A push-in wire clamp has a main spring of 0.7 × 6.5 mm strip, which is too weak alone. This second spring lies inside it and adds force.

- Main spring, inside faces: a foot runs 18.45 mm outward from the terminal's upright, a back rises 12.6 mm, and a leg returns 18 mm at 40° above horizontal. Inside bend radius 3 mm.
- The last 3.8 mm of the leg is notched at one edge, left or right, for a pusher that must pass freely. The pusher bears on the leg 4.6 mm from its tip. One part must suit both hands.
- A plastic shelf stands 0.7 mm inward of the main spring's back.
- On a 10 mm² wire the main spring gives about 26 N; together they need about 43 N.
- Fully opened, the main spring reaches about 1290 MPa. This part must not yield either.
- Air up to 55 °C, no maintenance.
- Ten per product, 1,000,000 a year.

About 17 N is missing on the thickest wire. For equal width and nearly equal shape, force goes with thickness cubed, so a 0.6 mm leaf adds 26 × 0.6³/0.7³ = 16 N.

Both leaves bend through the same stroke, and stress goes with thickness. This one reaches about 1290 × 0.6/0.7 = 1110 MPa, against roughly 1400 MPa yield for extra-hard 301 strip, of at least 1700 MPa tensile strength. In common full-hard 301, which is sure of only about 965 MPa, the leaf could yield, so the order must name the temper. At 0.8 mm it would reach 1470 MPa and yield, and it wouldn't fit the 0.7 mm gap at the shelf. These loads are estimates, to be tested.

The leaf follows the main spring's inside. Its bends are 3 mm outside and 2.4 mm inside, four times its thickness.

The leg ends 3.8 mm short of the main spring's tip, just where the pusher's notch begins. It therefore needs no notch of its own, and one leaf serves both hands. It still reaches 0.8 mm past the point where the pusher bears.

With no holes or steps, it is sheared from 6.5 mm strip and formed.

CAD program (build123d, mm):

```python
"""Helper leaf. Lies inside the clamp spring (the main spring) and shares its load.

The origin is off the part: the outer face of the terminal's upright is at x = 23.3,
and the inside face of the main spring's foot at z = 14.6. Outward is +x.
"""

from math import cos, radians, sin, tan
from build123d import *

BAR_T = 1.2
UPRIGHT_X = 22.7
ROOF_Z = 39.3
CAGE_X = UPRIGHT_X + BAR_T / 2
CLAMP_T = 0.7
HELPER_T = 0.6
CLAMP_W = 6.5
CLAMP_R = 3
CLAMP_ANGLE = 40
TAIL_Z = 13.9
BACK_X = 42.45
TIP_X = 28.4
TIP_NOTCH = (3.8, 1.3)
SIN, COS, TAN = (f(radians(CLAMP_ANGLE)) for f in (sin, cos, tan))


def leaf_path(depth, tail_x, short=0):
    """A centre line that lies `depth` inside the clamp spring's outer face, and ends `short` of its tip."""
    x, z = TIP_X - depth * SIN + short * COS, ROOF_Z - depth * COS - short * SIN
    back, bottom = BACK_X - depth, TAIL_Z + depth
    return [(tail_x, bottom), (back, bottom), (back, z - (back - x) * TAN), (x, z)]


HELPER_PATH = leaf_path(CLAMP_T + HELPER_T / 2, CAGE_X + 0.3, TIP_NOTCH[0])
plane = Plane.XZ
path = HELPER_PATH
thickness = HELPER_T
radius = CLAMP_R - HELPER_T
width = CLAMP_W

with BuildPart() as strip:
    with BuildSketch(plane):
        with BuildLine():
            FilletPolyline(*path, radius=radius + thickness / 2)
        trace(line_width=thickness)
    extrude(amount=width / 2, both=True)

result = strip.part
```
